- Job: the orbiting wheel of a flooded reducer that drives a propeller in water. The reduction should lie between 11 and 14.
- Fixed ring round it: 40 internal teeth, module 0.8, 25° pressure angle, tips on 31.1 mm and roots on 33.9 mm. Its tooth gaps are 0.2 mm wider than standard at the pitch circle. Its toothed length is 9.3 mm.
- The wheel's centre orbits 1.35 mm off the ring's axis.
- In its middle, from below: a bearing 8 × 12 × 3.5 mm, a 1 mm spacer of 9.4 mm diameter, and a bearing 8 × 14 × 4 mm.
- Six pins on a 10 mm radius take the torque out above the wheel. Their shanks are 2.54 mm and their 90° heads, 3.3 mm across, must lie flush below.
- Output torque: 0.6 N m rated, 1.5 N m peak.
- Water and fine grit; 20 a year.

With a 40-tooth ring, 36 teeth give 9:1, 37 give 12.33:1 and 38 give 19:1, so the wheel has 37. It is hobbed from a turned acetal blank; acetal runs in water without oil.

The tips are cut to 30.8 mm. At the deepest point they reach 15.4 + 1.35 = 16.75 mm, 0.2 mm short of the ring's roots. The teeth are 0.15 mm thinner at the pitch circle for backlash.

The bearing stack sets the 8.5 mm width. At peak the ring reacts 1.62 N m, or 101 N at 16 mm radius. On the tip of a single tooth this gives 6 × 101 × 1.6 / (8.5 × 1.73²) = 38 MPa, which acetal bears for short peaks.

A 1 mm land separates the two bearing seats, each bored 0.08 mm tight. Six 2.5 mm pin holes are countersunk below. Six 4 mm holes between them save orbiting mass.

CAD program (CadQuery, mm):

```python
"""Planet. The drive pins are pressed in from below, until their heads lie flush."""

import math
import cadquery as cq

LEAD_IN = 0.3
PLASTIC_PRESS = 0.08
MODULE = 0.8
PRESSURE_ANGLE = 25
PLANET_TEETH = 37
PLANET_TIP_D, PLANET_BACKLASH = 30.8, 0.15
THROW_Z = 8.5
PLANET_LAND = 1
PLANET_LAND_D = 11
LOW_BEARING, HIGH_BEARING = (8, 12, 3.5), (8, 14, 4)  # the planet's MR128 and MR148, on either side of its land; the upper lies on the side where the pins take the torque out
HIGH_BEARING_Z = THROW_Z + LOW_BEARING[2] + PLANET_LAND
ECCENTRIC_TOP_Z = HIGH_BEARING_Z + HIGH_BEARING[2]
DRIVE_PINS = 6
DRIVE_PIN_R = 10
DRIVE_PIN_D = 2.5
DRIVE_HEAD_D = 3.3
PLANET_HOLE_D = 4


def polar(r, angle):
    return r * math.cos(math.radians(angle)), r * math.sin(math.radians(angle))


DRIVE_PIN_PLACES = [polar(DRIVE_PIN_R, k * 360 / DRIVE_PINS) for k in range(DRIVE_PINS)]
PLANET_HOLES = [polar(DRIVE_PIN_R + 0.3, (k + 0.5) * 360 / DRIVE_PINS) for k in range(DRIVE_PINS)]


def half_section(*points):
    """The (radius, height) outline of a round piece."""
    return cq.Workplane("XZ").polyline(points).close()


def involute_outline(teeth, inner_d, outer_d, extra):
    """Points round a wheel whose teeth are wider by extra at the pitch circle; the first tooth lies on +x."""
    pitch_r, angle = MODULE * teeth / 2, math.radians(PRESSURE_ANGLE)
    base_r = pitch_r * math.cos(angle)

    def half_width(r):
        roll = math.acos(base_r / r)
        return math.degrees((math.pi * MODULE / 2 + extra) / (2 * pitch_r) + math.tan(angle) - angle - math.tan(roll) + roll)

    radii = [(inner_d + (outer_d - inner_d) * k / 3) / 2 for k in range(4)]
    tooth = [(r, -half_width(r)) for r in radii] + [(r, half_width(r)) for r in reversed(radii)]
    return [polar(r, a + k * 360 / teeth) for k in range(teeth) for r, a in tooth]


PLANET_T = ECCENTRIC_TOP_Z - THROW_Z
LOW_SEAT_R, HIGH_SEAT_R = ((size[1] - PLASTIC_PRESS) / 2 for size in (LOW_BEARING, HIGH_BEARING))
LOW_SEAT = [(LOW_SEAT_R + LEAD_IN, 0), (LOW_SEAT_R, LEAD_IN), (LOW_SEAT_R, LOW_BEARING[2]), (PLANET_LAND_D / 2, LOW_BEARING[2])]
HIGH_SEAT = [(HIGH_SEAT_R + LEAD_IN, PLANET_T), (HIGH_SEAT_R, PLANET_T - LEAD_IN), (HIGH_SEAT_R, PLANET_T - HIGH_BEARING[2]), (PLANET_LAND_D / 2, PLANET_T - HIGH_BEARING[2])]

bore = half_section((0, 0), *LOW_SEAT, *reversed(HIGH_SEAT), (0, PLANET_T)).revolve(360, (0, 0, 0), (0, 1, 0))

planet = (
    cq.Workplane("XY")
    .polyline(involute_outline(PLANET_TEETH, MODULE * (PLANET_TEETH - 2.5), PLANET_TIP_D, -PLANET_BACKLASH))
    .close()
    .extrude(PLANET_T)
    .cut(bore)
    .faces("<Z")
    .workplane(origin=(0, 0, 0))
    .pushPoints(DRIVE_PIN_PLACES)
    .cskHole(DRIVE_PIN_D, DRIVE_HEAD_D, 90)
    .pushPoints(PLANET_HOLES)
    .hole(PLANET_HOLE_D)
)

result = planet
```
